- Joins a fixed steel axle to a nylon wheel that turns freely on it, and keeps the wheel from coming off. Assembly is by hand, from the end.
- Positions are along the axle, from the craft's middle.
- Axle: 2 mm wire, necked to a knurled 1.7 mm between 33.7 mm and its end at 40.2 mm.
- Wheel: bearing hole of 2.35 mm from 42.8 to 45.15 mm, then a 3.3 mm recess out to the face at 46.7 mm. The boss round the hole is 4.1 mm across at its inner end.
- Nothing may stand out of the wheel's face, even when the wheel is pushed fully inward.
- Speed: 191 rpm at 1 m/s, dry.
- Load: 0.26 N in use, 10 N across the bearing in a fall.
- Yearly need: 200,000.

It has to run dry in nylon and snap as well, and acetal does both. It is moulded over a core pin that forms the axle's bore.

The bore is 1.68 mm on the 1.7 mm knurled end, with a mouth that tapers in. The sleeve is pushed on until the axle meets the floor, which puts its 3.3 mm shoulder at 42.6 mm without a gauge.

A 2.6 mm pin goes on from the shoulder as two prongs. Their barbs reach 0.2 mm past the hole's edge on each side and leave the wheel 0.4 mm of end play. The slot widens from 0.7 to 1 mm at the tips, which close furthest on the way through. With the wheel against the shoulder, the tips still lie 0.15 mm under its face.

The fall load sets the pin's size. Ten newtons on one prong's back, about 0.9 mm from the slot's root, would give 9/0.10 = 90 MPa in a 2.2 mm pin, which fits the wheel's present hole. That is nearly 40% over acetal's 65 or so. In the 2.6 mm pin, with the same slot, they give 9/0.20 = 45 MPa. A solid pin would be stronger still but couldn't snap. The barbs reach no more than 0.2 mm past the hole's edge, so that the thicker prongs still snap.

The wheel has to suit this pin. Its designer is asked to open the bearing hole from 2.35 to 2.75 mm and the recess from 3.3 to 3.5 mm, which clears the barbs' 3.15 mm. The 4.1 mm boss keeps a wall of nearly 0.7 mm round the hole.

CAD program (CadQuery, mm):

```python
"""Hub sleeve. Pressed on the axle until that meets its floor. Its shoulder, at z = 0, takes a fall on the hub; its barb keeps the wheel on."""

import cadquery as cq

SIDES = (1, -1)
HUB_FACE_Z = 46.7
HUB_BOSS_Z = 42.8
SNAP_LEAD_IN = 0.5
BARB_CATCH = 0.2  # little enough for the thick prongs to snap
BARB_POINT = 0.2
BARB_LAND = 0.35
BARB_FLAT = 0.1
BARB_SLOT, BARB_SLOT_TIP = 0.7, 1  # the slot opens toward the tips, which close furthest
AXLE_D = 2
AXLE_L = 80.4
AXLE_END_D = 1.7
SLEEVE_D, SLEEVE_L = 3.3, 9.4
SLEEVE_GRIP = 0.02  # on the axle's end, under the knurl
PIN_D, PIN_PLAY, END_FLOAT = 2.6, 0.15, 0.4  # one prong takes a fall; the wheel's hole is PIN_D + PIN_PLAY
PIN_ROOT_L, PIN_BARB_L = 0.3, 1
PIN_SUNK = 0.15  # the tip stays this far under the hub's face when the wheel is pushed onto the shoulder
SLEEVE_Z = HUB_BOSS_Z - END_FLOAT / 2
PIN_REACH = HUB_FACE_Z - HUB_BOSS_Z - PIN_SUNK - PIN_BARB_L


def turned(profile):
    """A solid of revolution about z from (radius, z) corners."""
    return cq.Workplane("XZ").polyline(profile).close().revolve(360, (0, 0), (0, 1))


def split_barb(shank_d, hole_d, reach, head_l, solid_l=0):
    """Two prongs that rise from z = 0 and catch at reach, behind a hole. Pressed together, their heads lie within the shank's circle."""
    r, step = shank_d / 2, (hole_d - shank_d) / 2 + BARB_CATCH
    tip, root = reach + head_l, BARB_SLOT / 2
    head = turned([(0, reach), (r, reach), (r, reach + BARB_LAND), (r - step - BARB_POINT, tip), (0, tip)])
    barb = cq.Workplane("XY").circle(r).extrude(reach)
    for side in SIDES:
        barb = barb.union(head.translate((side * step, 0, 0)))
    flats = cq.Workplane("XY").rect(2 * shank_d, shank_d - 2 * BARB_FLAT).extrude(tip)
    slot = (
        cq.Workplane("XZ")
        .moveTo(-root, solid_l + root)
        .threePointArc((0, solid_l), (root, solid_l + root))
        .lineTo(BARB_SLOT_TIP / 2, tip)
        .lineTo(-BARB_SLOT_TIP / 2, tip)
        .close()
        .extrude(shank_d, both=True)
    )
    return barb.intersect(flats).cut(slot)


SLEEVE_BORE_END = AXLE_L / 2 - SLEEVE_Z


def blind_bore(d, mouth_d, mouth, end):
    return turned([(0, mouth), (mouth_d / 2, mouth), (d / 2, mouth + SNAP_LEAD_IN), (d / 2, end), (0, end)])


def sleeve_bore():
    return blind_bore(AXLE_END_D - SLEEVE_GRIP, AXLE_D + 0.1, -SLEEVE_L, SLEEVE_BORE_END)


result = (
    cq.Workplane("XY")
    .circle(SLEEVE_D / 2)
    .extrude(-SLEEVE_L)
    .cut(sleeve_bore())
    .union(split_barb(PIN_D, PIN_D + PIN_PLAY, PIN_REACH, PIN_BARB_L, PIN_ROOT_L))
)
```
